- Gives a wall-climbing toy its grip on glass, tile and gloss paint.
- Datum: the wheel's axis and mid-plane.
- Wheel rim: 14.4 mm across and 4 mm wide, with a bead in the middle 0.5 mm high, 2.4 mm wide at its foot and 1.2 mm at its top.
- The axis runs 9 mm above the wall.
- The belly's opening around it is 4.9 mm wide and 15.4 mm long, its centre 0.1 mm to one side.
- Each tyre is pressed to the wall with 0.95 N and must pull 0.5 N up it, at 272 rpm. It must not creep round or off the rim.
- Two in each toy, which makes 200,000 a year.

Pulling 0.5 N under 0.95 N needs a friction of 0.53, so the tread has to be soft and stay so. Silicone does that on clean glass; dusty paint remains to be tested.

The outside is 18 mm, set by the axle's height, and the width of 4 mm matches the rim and leaves at least 0.35 mm at each side of the opening. The bore is 14.0 mm on a 14.4 mm rim. That 3 % of stretch grips the rim without glue, and a groove in the bore fits over the bead, so side loads can't walk the tyre off. The stretch also adds slightly to the outside, and the pressure on the wall squashes that again.

The tread's edges are rounded by 0.6 mm. The tyre is pressed in a mould that parts at a shoulder, so no flash lies on the running surface, and it is soft enough to strip off the core over the groove.

The model, in FreeCAD:

```python
"""Tyre. Its bore is 3 % small for the wheel, so that it grips. What the stretch adds to its radius, the suction squashes again."""

import FreeCAD as App
import Part
from FreeCAD import Vector

TYRE_D = 18.0
TYRE_W = 4.0
TYRE_GRIP = 0.4
WHEEL_D = 14.4
BEAD_H = 0.5
BEAD_W = 1.2

r, w = (WHEEL_D - TYRE_GRIP) / 2, TYRE_W / 2
points = [
    (TYRE_D / 2, -w),
    (TYRE_D / 2, w),
    (r, w),
    (r, BEAD_W),
    (r + BEAD_H, BEAD_W / 2),
    (r + BEAD_H, -BEAD_W / 2),
    (r, -BEAD_W),
    (r, -w),
]
section = Part.Face(Part.makePolygon([Vector(x, 0, z) for x, z in points + points[:1]]))
part = section.revolve(Vector(0, 0, 0), Vector(0, 0, 1), 360)

rims = [e for e in part.Edges if isinstance(e.Curve, Part.Circle) and abs(e.Curve.Radius - TYRE_D / 2) < 1e-6]
result = part.makeFillet(0.6, rims)
Part.show(result)
```
